- Backs the rear face of a rack post, while a sliding jaw bears on the front. 4,000 a year.
- Datum: x along the arm from its hinge, z outward. The part lies on the arm's web at z = 5.
- The post's rear face is a plane at 60 degrees to the web, meeting z = 5 at point A, x = 429.9.
- A 6.45 mm locking pin comes square through that plane, 12.9 to 15.1 mm from A according to the setting.
- Two studs, 8.1 mm across flats and 9.35 mm over corners along x, stand at x = 347 and 410 and travel from -0.8 to +3.7 mm. This part stops the outward travel; inward, a 1.5 mm lip in the sliding jaw's bend comes up against this part's flange. Their 20 mm washers clamp on it.
- Rivets: 2.4 mm, at x = 366.5, y = ±12.3.
- Room: the web is flat to y = ±16.5 up to x = 389.5; beyond that, the room is ±20.5, over a web of ±16 that widens from x = 394 to ±20 at x = 402.5 and ends at x = 421.
- Load: 1.32 kN on the flange, 18.5 mm off its centre line, 7 to 9 mm from A according to the setting.
- Damp vans.

The post pushes with 1.32 kN near one corner of a short flange, so bending at the root decides the material. I estimate 500 MPa or more there, still to be tested; soft stainless would yield. Stainless 420, 3 mm thick and hardened to 48 HRC, yields at about 1,350 MPa.

The blank is laser cut, bent 60 degrees at a 5 mm inside radius and drilled while soft, then hardened in a fixture. The flange is 40 mm high to spread the bearing points. The plate narrows to 32 mm to lie between the arm's flanges.

The pin's hole is oblong, 7.2 x 9.75 mm, because the pin shifts sideways with the setting. The stud slots are 8.3 mm wide, and their outer ends stop the studs. Two 2.6 mm rivet holes locate the plate; the nuts' clamping carries the load. A window between the slots saves about 8 g.

CAD program (OpenSCAD, mm):

```openscad
// Fixed jaw.

$fn = 96;
ARC_STEPS = 24;  // per fillet or bend
eps = 0.01;

RACK_HOLES = 465.1;
BEND = 60;  // jaw flanges; they lie in one plane with the arms 60 apart
SIN = sin(BEND);
COS = cos(BEND);
JAW_T = 3;
JAW_H = 40;
JAW_CORNER_R = 2.5;
JAW_X = 433;  // heel of the sliding jaw, from which places on the flanges count
JAW_REACH = 24;
GAP = 2.2;  // it closes down to the lip, for posts from 1.5 to 5 thick
GAP_MAX = 5.4;
JAW_R = 5;  // hardening stainless wants a wide bend
PIN_AT = RACK_HOLES / 2 - JAW_X * COS;
PIN_HOLE = 7.2;  // oblong, as the pin moves sideways with the setting
PIN_HOLE_SPARE = 0.3;
STUD_X = [347, 410];
STUD_AF = 8.1;
STUD_CORNER = STUD_AF / 2 / cos(30);
SLOT_W = STUD_AF + 0.2;
SLOT_SPARE = 0.5;
SLOT_R = 2;
RIVET_HOLE = 2.6;
RIVET_X = 366.5;
RIVET_Y = 12.3;
NECK = 16;  // half height where the fixed jaw leaves the channel
SHOULDER = [[394, NECK, 4], [402.5, JAW_H / 2, 4]];  // half outlines: x, y, corner radius
FIXED_TAIL = [[332, 13.5, 5], [352, NECK, 60]];
WINDOW = [[364, 5, 0.5], [378, 6.3, 80], [392, 6.3, 0.5]];
ARM_T = 2;
ARM_Z = JAW_T;
LIP_T = 1.5;
SHUT = (LIP_T - GAP) / SIN;  // the sliding jaw's travel
WIDE = (GAP_MAX - GAP) / SIN;

// The bent end of the sheet, which lies at height TIP_Z, TIP_BEHIND the sliding jaw's outer face
TIP_Z = ARM_Z + ARM_T;
TIP_BEHIND = JAW_T + GAP;
TIP_START = JAW_X + (TIP_Z * COS - TIP_BEHIND) / SIN - (JAW_R + JAW_T) * tan(BEND / 2);
TIP_ROOT = (TIP_START - JAW_X) * COS + (TIP_Z + JAW_R + JAW_T) * SIN;

RIVETS = [[RIVET_X, RIVET_Y], [RIVET_X, -RIVET_Y]];
PIN_SLOT = [PIN_AT + (SHUT + WIDE) * COS / 2, PIN_HOLE + PIN_HOLE_SPARE + (WIDE - SHUT) * COS];  // middle, length

function unit(v) = v / norm(v);

// The points that round a corner (x, y, radius) between its neighbours
function rounded(before, corner, after) =
    let (
        p = [corner.x, corner.y],
        r = corner.z,
        u = unit([before.x, before.y] - p),
        v = unit([after.x, after.y] - p),
        half_angle = acos(u * v) / 2,
        centre = p + unit(u + v) * r / sin(half_angle),
        start = p + u * r / tan(half_angle) - centre,
        from = atan2(start.y, start.x),
        sweep = sign(cross(v, u)) * (180 - 2 * half_angle)
    )
    r == 0 ? [p] : [
        for (i = [0 : ARC_STEPS])
            let (a = from + sweep * i / ARC_STEPS)
            centre + r * [cos(a), sin(a)]
    ];

// A face from its corners (x, y, radius): out along the lower side, which is mirrored, and back along the upper.
module outline(half) {
    corners = concat(
        [for (c = half) [c.x, -c.y, c.z]],
        [for (i = [len(half) - 1 : -1 : 0]) half[i]]
    );
    n = len(corners);
    polygon([
        for (i = [0 : n - 1])
            each rounded(corners[(i + n - 1) % n], corners[i], corners[(i + 1) % n])
    ]);
}

// The sliding jaw's outer face: x runs up the flange from the heel, z points behind it
module jaw_face() {
    translate([JAW_X, 0, 0])
        rotate([0, -BEND, 0])
            children();
}

// Their outer ends stop the sliding jaw at the widest gap.
module stud_slots() {
    back = SHUT - STUD_CORNER - SLOT_SPARE;
    front = WIDE + STUD_CORNER;
    for (x = STUD_X)
        translate([x + (back + front) / 2, 0])
            offset(r = SLOT_R)
                offset(delta = -SLOT_R)
                    square([front - back, SLOT_W], center = true);
}

function on_bend(radius, angle) =
    [TIP_START + radius * sin(angle), TIP_Z + JAW_T + JAW_R - radius * cos(angle)];

module bent_tip() {
    outer = JAW_R + JAW_T;
    flange = (JAW_REACH - TIP_ROOT + eps) * [COS, SIN];
    intersection() {
        rotate([90, 0, 0])
            linear_extrude(JAW_H, center = true)
                polygon([
                    [TIP_START - eps, TIP_Z],
                    for (i = [0 : ARC_STEPS]) on_bend(outer, BEND * i / ARC_STEPS),
                    on_bend(outer, BEND) + flange,
                    on_bend(JAW_R, BEND) + flange,
                    for (i = [ARC_STEPS : -1 : 0]) on_bend(JAW_R, BEND * i / ARC_STEPS),
                    [TIP_START - eps, TIP_Z + JAW_T]
                ]);
        // rounds the corners at the flange's end
        jaw_face()
            translate([0, 0, TIP_BEHIND - eps])
                linear_extrude(outer)
                    outline([[0, JAW_H / 2, 0], [JAW_REACH, JAW_H / 2, JAW_CORNER_R]]);
    }
}

module fixed_jaw_plate() {
    linear_extrude(JAW_T)
        difference() {
            outline(concat(FIXED_TAIL, SHOULDER, [[TIP_START, JAW_H / 2, 0]]));
            outline(WINDOW);
            stud_slots();
            for (p = RIVETS)
                translate(p)
                    circle(d = RIVET_HOLE);
        }
}

module pin_slot() {
    jaw_face()
        translate([PIN_SLOT[0], 0, TIP_BEHIND - eps])
            linear_extrude(JAW_T + 2 * eps)
                hull()
                    for (side = [-1, 1])
                        translate([side * (PIN_SLOT[1] - PIN_HOLE) / 2, 0])
                            circle(d = PIN_HOLE);
}

difference() {
    union() {
        translate([0, 0, TIP_Z])
            fixed_jaw_plate();
        bent_tip();
    }
    pin_slot();
}
```
